A roller chain inside a mast raises and lowers a trolley, and this part carries the chain's force into it: 1,500 N at most, up or down. Take the middle of the chain's vertical run as the datum. The trolley's plate faces it 72 mm behind, the mast's wall is 39 mm ahead, and a guard stands 31 mm to the outer side. The chain is 17 mm wide from front to rear and reaches 5.9 mm outward from its pitch line. A toothed plate, 6 mm thick and 34 mm tall, engages the chain from the outer side and is welded into the part. A clamp block on the chain's inner side is drawn up by two M5 screws, 14 mm ahead of and behind the datum. Yearly need: 400.

The force acts 72 mm from the trolley's plate, so the part is a bracket standing on edge: 8 mm S235, laser-cut flat and welded along its rear edge. There it is 80 mm tall. 1,500 × 72 = 108 N m over 8 × 80 mm gives 13 MPa. Toward the chain it narrows to 50 mm, which is still only 10 MPa where the taper ends. The chain also pulls 10.2 mm to the side of the plate's mid-plane and twists it: 1,500 × 10.2 = 15.3 N m on 8 × 50 mm gives 16 MPa of shear. With 6 MPa from the force itself that makes 22 MPa, where S235 yields at about 135 MPa in shear.

Its inner face lies 6.2 mm from the pitch line, 0.3 mm clear of the chain's link plates, which keeps the toothed plate short. That plate sits in a slot of 6.3 × 34.3 mm, so its height and its place fore and aft come from the laser cut and not from a fixture. The slot doesn't set its depth: it is set flush with the outer face and welded on that side, since a bead on the inner face would meet the chain. Two 5.5 mm holes pass the clamp's screws. The outer face ends 14 mm out, well inside the guard.

The model, in CadQuery:

```python
"""Chain lug. x runs to the rear, y outward and z up. The origin is the machine's: the chain's run lies at x = 140, y = 30.5, and the lug's mid-height at z = 816.45."""

import math
import cadquery as cq

CLEAR = {3: 3.4, 4: 4.5, 5: 5.5, 6: 6.6, 8: 9, 10: 11, 12: 13.5}  # clearance hole for each thread
TRACK_X = 202
TROLLEY_X = TRACK_X + 10
CHAIN_PITCH = 12.7
CHAIN_H = 11.8
TEETH = 15
CHAIN_X, DRIVE_Z = 140, 1915
CHAIN_R = CHAIN_PITCH / 2 / math.sin(math.pi / TEETH)
CLAMP_Z, CLAMP_SCREW_X = DRIVE_Z - 86.5 * CHAIN_PITCH, (CHAIN_X - 14, CHAIN_X + 14)
LUG_T, COMB_T, COMB_HALF = 8, 6, 17

LUG_Y = CHAIN_R + CHAIN_H / 2 + 0.3

lug = (
    cq.Workplane("XZ", origin=(0, LUG_Y, 0))
    .polyline([
        (CHAIN_X - 20, CLAMP_Z - 25),
        (CHAIN_X + 22, CLAMP_Z - 25),
        (TROLLEY_X, CLAMP_Z - 40),
        (TROLLEY_X, CLAMP_Z + 40),
        (CHAIN_X + 22, CLAMP_Z + 25),
        (CHAIN_X - 20, CLAMP_Z + 25),
    ])
    .close()
    .extrude(-LUG_T)
    .edges("|Y and <X")
    .fillet(5)
)
lug = (
    lug.faces("<Y")
    .workplane(origin=(CHAIN_X, LUG_Y, CLAMP_Z))
    .rect(COMB_T + 2 * 0.15, 2 * (COMB_HALF + 0.15))
    .cutThruAll()
    .pushPoints([(x - CHAIN_X, 0) for x in CLAMP_SCREW_X])
    .hole(CLEAR[5])
)

result = lug
```
